Design the drone's spray tank: 20 litres, 22 kg. Heights are from the ground; x (right, as you face the nose) and y (tail) from the centre.

It hangs under brackets at height 217, by M5 bolts in flanged steel sleeves, 8 mm outside, at (±180, ±114), 160 N each at worst. Legs of 20 mm pass at (±172, ±111), height 335, splaying to (±238, ±131) at 124.

M4 screws hold the battery tray at (±80, ±90), height 329; a pump plate underneath at x = ±30 and ±135, y = 34, height 124; a radar underneath at (±45, 171), height 152; and radars on front and rear, ±41 by ±35 round height 269.

Openings: filler, 116 mm, at (264, 0, 316), tilted 10 degrees outward; outlet, 50 mm, at (0, -70, 113); float switch, 10.5 mm, at (92, -112) in the floor.

Crop chemicals, sun. 400 a year.

HDPE stands the chemicals, and in a UV-stabilised grade the sun too; plain HDPE would turn brittle. At 400 a year a rotomould is the affordable way to a closed hollow body. It asks for an even wall, here 3 mm, and rounded creases.

The legs shape the plan. The waist is 300 mm wide and passes between them; front and rear swell to 350 mm, and a belly bulges out between the legs of each side. The waist encloses about 16 litres and the ends about 7, but they don't fill to the top: the filler's shoulder joins the belly only below height 278, and the air above that, about 6 litres, can't get out. Standing level, the waist takes about 12 litres, the ends 5, and belly, sump and shoulder 3: just the 20 asked for. Round the outlet the floor drops by 11 mm into a sump, so little is left behind.

No screw may pass through the liquid. Pins in the mould form four 8.6 mm holes through lugs for the sleeves of the M5 bolts, whose 8.5 mm heads would slip through without them, and 18 blind pockets for threaded inserts, with the wall closed round each.

The three openings are cut afterwards, since the body is moulded shut.

CAD program (CadQuery, mm):

```python
"""Tank."""

import math
import cadquery as cq

SIDES = (1, -1)
QUARTERS = ((1, 1), (-1, 1), (-1, -1), (1, -1))
LOWER_Z = 454
TANK_WALL, TANK_ROUND, TANK_BLEND = 3, 8, 4
TANK_TOP, TANK_CREASE, TANK_SADDLE, TANK_FLOOR = 335, 212, 329, 124
TANK_END_FLOOR = {-1: 126, 1: 152}  # front, rear
TANK_X, TANK_WAIST_X, TANK_WAIST_Y, TANK_BELLY_Y = 175, 150, 138, 80
TANK_FACE = ((183, TANK_TOP), (214, TANK_CREASE), (178, 125))  # y, z
TANK_FACE_X = 148
TANK_BELLY = ((163, 326), (218, TANK_CREASE), (166, 127), (-160, 127), (-201, TANK_CREASE), (-163, 326))  # x, z
LUG_X, LUG_Y, LUG_Z = 196, (98, 129), (201, 217)  # the lugs reach 5 further, so that the powder flows round their pins
LUG_HOLE, LUG_DRAFT, GUSSET_LINE, GUSSET_IN = 8.6, 2, ((170, LUG_Z[0]), (TANK_WAIST_X, 150)), 3
NECK_AT = (264, 0, 316)
NECK_TILT = math.radians(10)
SHOULDER_D = 138
NECK_HOLE = 116
NECK_UNDERSIDE = ((323, 253), (228, 199))
SUMP_Y = -70
SUMP_D = 156
SUMP_Z = 113
OUTLET_D = 62
OUTLET_HOLE = 50
SADDLE_GROOVE_Y, SADDLE_GROOVE_L = 45, 250
NECK = cq.Plane(
    origin=NECK_AT,
    xDir=(math.cos(NECK_TILT), 0, -math.sin(NECK_TILT)),
    normal=(math.sin(NECK_TILT), 0, math.cos(NECK_TILT)),
)
LEG_TOP = (134, 100, LOWER_Z)
LEG_FOOT = (272, 141, 17)
LEG_RUN = cq.Vector(LEG_FOOT) - cq.Vector(LEG_TOP)
LEG_TILT = math.degrees(math.acos(-LEG_RUN.z / LEG_RUN.Length))
BRACKET_BOLT = (-30 * math.cos(math.radians(LEG_TILT)), 0, 30 * math.sin(math.radians(LEG_TILT)))
INSERT_D = 7
INSERT_L = 9
POCKET_L, POCKET_ROUND, INSERT_BOSS_D, INSERT_BOSS_TAPER = INSERT_L + 1.5, 2, 15, 5
TRAY_SCREWS = (80, 90)
RADAR_Z = 269
RADAR_EARS = (41, 35)
TERRAIN_Y = 171
TERRAIN_EARS = 45
PUMP_PLATE_Y = 34
PUMP_PLATE_SCREWS = (-30, 30, -135, 135)
FLOAT_AT = (92, -112)
FLOAT_HOLE = 10.5


def face_toward(point, normal):
    return cq.Vector(point), cq.Vector(normal).normalized()


def face_through(a, b, c, outward):
    normal = (cq.Vector(b) - cq.Vector(a)).cross(cq.Vector(c) - cq.Vector(a))
    return face_toward(a, normal if normal.dot(cq.Vector(outward)) > 0 else normal * -1)


def face_xz(a, b, outward):
    return face_through((a[0], 0, a[1]), (b[0], 0, b[1]), (a[0], 1, a[1]), outward)


def face_yz(a, b, outward):
    return face_through((0, *a), (0, *b), (1, *a), outward)


def mirrored(faces):
    return [*faces, *((cq.Vector(-p.x, p.y, p.z), cq.Vector(-n.x, n.y, n.z)) for p, n in faces)]


def box_faces(x, y, z):
    low = [face_toward((x[0], y[0], z[0]), n) for n in ((-1, 0, 0), (0, -1, 0), (0, 0, -1))]
    high = [face_toward((x[1], y[1], z[1]), n) for n in ((1, 0, 0), (0, 1, 0), (0, 0, 1))]
    return low + high


def trimmed(body, point, normal):
    """The part of the body behind a face."""
    return body.cut(cq.Workplane(cq.Plane(origin=point, normal=normal)).rect(6000, 6000).extrude(3000))


def grown(body, amount):
    """The body with its skin moved out by amount, or in if negative."""
    skins = sorted(body.solids().shell(amount).shells().vals(), key=lambda s: s.Area())
    return cq.Workplane(obj=cq.Solid.makeSolid(skins[-1] if amount > 0 else skins[0]))


def faceted(faces, edge):
    """The convex body behind the given faces; edge is the radius of its edges."""
    body = cq.Workplane("XY").box(2400, 2400, 2400)
    for point, normal in faces:
        body = trimmed(body, point - normal * edge, normal)
    return grown(body, edge)


def creases(body):
    """The edges at which two faces meet at an angle."""
    shape = body.val()
    found = []
    for edge in shape.Edges():
        faces = edge.ancestors(shape, "Face").Faces()
        if len(faces) > 1:
            middle = edge.positionAt(0.5)
            if faces[0].normalAt(middle).getAngle(faces[1].normalAt(middle)) > math.radians(3):
                found.append(edge)
    return found


def tank_body():
    """The tank's outside, as a solid."""
    # waist, with the battery's saddle on top and its floor rising to the rear
    rise = face_yz((TANK_BELLY_Y + 10, TANK_FLOOR), (TANK_WAIST_Y, TANK_END_FLOOR[1] - 3), (0, 0, -1))
    waist = box_faces((-TANK_WAIST_X, TANK_WAIST_X), (-TANK_WAIST_Y - 22, TANK_WAIST_Y + 22), (TANK_FLOOR, TANK_SADDLE))
    body = faceted([*waist, rise], TANK_ROUND)

    # the two ends, creased across and chamfered at their corners
    for end in SIDES:
        faces = [face_yz((end * a[0], a[1]), (end * b[0], b[1]), (0, end, 0)) for a, b in zip(TANK_FACE, TANK_FACE[1:])]
        corner = face_through(
            (TANK_FACE_X, end * TANK_FACE[1][0], 0),
            (TANK_X, end * TANK_WAIST_Y, 0),
            (TANK_X, end * TANK_WAIST_Y, 1),
            (1, 0, 0),
        )
        span = sorted((end * TANK_WAIST_Y, end * 300))
        limits = box_faces((-300, 300), span, (TANK_END_FLOOR[end], TANK_TOP))
        body = body.union(faceted([*faces, *mirrored([corner]), *limits], TANK_ROUND))

    # belly between the legs, and the four lugs that it hangs by
    belly = [
        face_xz(a, b, ((a[0] + b[0]) / 2, 0, (a[1] + b[1]) / 2 - TANK_CREASE))
        for a, b in zip(TANK_BELLY, (*TANK_BELLY[1:], TANK_BELLY[0]))
    ]
    body = body.union(faceted([*belly, *box_faces((-300, 300), (-TANK_BELLY_Y, TANK_BELLY_Y), (0, 400))], TANK_ROUND))
    for end in SIDES:
        y0, y1 = sorted(end * y for y in LUG_Y)
        body = body.union(faceted(box_faces((-LUG_X, LUG_X), (y0, y1), LUG_Z), 6))
        gusset = box_faces(
            (-GUSSET_LINE[0][0] - 6, GUSSET_LINE[0][0] + 6), (y0 + GUSSET_IN, y1 - GUSSET_IN), (0, TANK_CREASE)
        )
        slopes = mirrored([face_xz(*GUSSET_LINE, (1, 0, 0))])
        foot = face_toward((0, 0, GUSSET_LINE[1][1] - 8), (0, 0, -1))
        body = body.union(faceted([*gusset, *slopes, foot], 5))

    # the filler's shoulder, with a sloping underside
    r = SHOULDER_D / 2
    shoulder = (
        cq.Workplane(NECK)
        .moveTo(0, -r)
        .threePointArc((r, 0), (0, r))
        .lineTo(-r, r)
        .lineTo(-r, -r)
        .close()
        .extrude(-170)
    )
    shoulder = trimmed(shoulder, *face_xz(*NECK_UNDERSIDE, (0, 0, -1)))
    shoulder = (
        shoulder.edges()
        .filter(lambda e: abs(e.tangentAt(0.5).dot(NECK.zDir)) < 0.99 or NECK.toLocalCoords(e.positionAt(0.5)).x < -20)
        .fillet(6)
    )
    body = body.union(shoulder)

    # the sump
    sump = [(0, SUMP_Z), (OUTLET_D / 2 + 2, SUMP_Z), (SUMP_D / 2, TANK_FLOOR + 1), (0, TANK_FLOOR + 1)]
    body = body.union(
        cq.Workplane("XZ", origin=(0, SUMP_Y, 0)).polyline(sump).close().revolve(360, (0, 0, 0), (0, 1, 0))
    )

    # grooves that stiffen the saddle
    for end in SIDES:
        body = body.cut(
            cq.Workplane("XY", origin=(0, end * SADDLE_GROOVE_Y, TANK_SADDLE - 3))
            .slot2D(SADDLE_GROOVE_L, 16)
            .extrude(4, taper=-45)
        )

    # every crease is rounded, so that the powder lies evenly
    body = body.newObject([e for e in creases(body) if e.positionAt(0.5).x < 170]).fillet(TANK_BLEND).clean()
    body = body.newObject([e for e in creases(body) if e.positionAt(0.5).x > 170]).fillet(TANK_BLEND / 2).clean()
    return body


def leg_place(k):
    """At the top of a leg: z up along it, x outward."""
    a, b = QUARTERS[k]
    turn = math.degrees(math.atan2(b * LEG_RUN.y, a * LEG_RUN.x))
    return (
        cq.Location((a * LEG_TOP[0], b * LEG_TOP[1], LEG_TOP[2]))
        * cq.Location((0, 0, 0), (0, 0, 1), turn)
        * cq.Location((0, 0, 0), (0, 1, 0), -LEG_TILT)
    )


def bracket_place(k):
    return leg_place(k) * cq.Location((0, 0, (LUG_Z[1] - LEG_TOP[2]) / math.cos(math.radians(LEG_TILT))))


def lug_bolts():
    return [(bracket_place(k) * cq.Location(BRACKET_BOLT)).toTuple()[0][:2] for k in range(4)]


def lug_pins(grow=0):
    """The mould's pins through the lugs; the wall forms round them, so that no bolt passes through the liquid."""
    waist, slope = LUG_HOLE / 2 + grow, math.tan(math.radians(LUG_DRAFT))
    z0, z1 = LUG_Z[0] - 1, LUG_Z[1] + 1
    profile = [(0, z0), *((waist + slope * abs(z - TANK_CREASE), z) for z in (z0, TANK_CREASE, z1)), (0, z1)]
    pin = cq.Workplane("XZ").polyline(profile).close().revolve(360, (0, 0, 0), (0, 1, 0))
    return [pin.val().moved(cq.Location((x, y, 0))) for x, y in lug_bolts()]


def insert_pocket(grow=0):
    """The blind pocket for an insert, or with grow the boss of plastic that forms round the mould's pin, thickest at its foot."""
    length = POCKET_L + grow
    if grow:
        foot = INSERT_BOSS_D / 2
        tip = foot - length * math.tan(math.radians(INSERT_BOSS_TAPER))
        body = cq.Workplane(obj=cq.Solid.makeCone(foot, tip, length, cq.Vector(0, 0, 0), cq.Vector(0, 0, -1)))
    else:
        body = cq.Workplane("XY").circle(INSERT_D / 2).extrude(-length)
    return body.faces("<Z").edges().fillet(POCKET_ROUND + grow).val()


def radar_place(end):
    """On the upper face of the tank's front (-1) or rear (1): z outward, y up the face."""
    (y0, z0), (y1, z1) = TANK_FACE[:2]
    _, normal = face_yz((end * y0, z0), (end * y1, z1), (0, end, 0))
    y = end * (y0 + (y1 - y0) * (RADAR_Z - z0) / (z1 - z0))
    return cq.Location(cq.Plane(origin=(0, y, RADAR_Z), xDir=(-end, 0, 0), normal=normal))


def tank_inserts():
    """Each threaded insert: z = 0 on the tank's skin, z outward."""
    under_floor = cq.Location((0, 0, 0), (1, 0, 0), 180)
    tray = [cq.Location((a * TRAY_SCREWS[0], b * TRAY_SCREWS[1], TANK_SADDLE)) for a, b in QUARTERS]
    radar = [
        radar_place(end) * cq.Location((a * RADAR_EARS[0], b * RADAR_EARS[1], 0)) for end in SIDES for a, b in QUARTERS
    ]
    terrain = [cq.Location((a * TERRAIN_EARS, TERRAIN_Y, TANK_END_FLOOR[1])) * under_floor for a in SIDES]
    pump_plate = [cq.Location((x, PUMP_PLATE_Y, TANK_FLOOR)) * under_floor for x in PUMP_PLATE_SCREWS]
    return tray + radar + terrain + pump_plate


def at_inserts(shape):
    return [shape.moved(place) for place in tank_inserts()]


def tank_moulding():
    """Pins in the mould form the inserts' pockets, and the wall closes round them unbroken."""
    body = tank_body()
    room = grown(body, -TANK_WALL).val()
    room = room.cut(*lug_pins(TANK_WALL), *at_inserts(insert_pocket(TANK_WALL))).clean()
    tank = body.val().cut(*room.Solids(), *lug_pins(), *at_inserts(insert_pocket())).clean()
    return cq.Workplane(obj=tank)


tank = (
    tank_moulding()
    .cut(cq.Workplane(NECK).circle(NECK_HOLE / 2).extrude(-5))
    .cut(cq.Workplane("XY", origin=(0, SUMP_Y, SUMP_Z)).circle(OUTLET_HOLE / 2).extrude(5))
    .cut(cq.Workplane("XY", origin=(*FLOAT_AT, TANK_FLOOR - 1)).circle(FLOAT_HOLE / 2).extrude(6))
)

result = tank
```
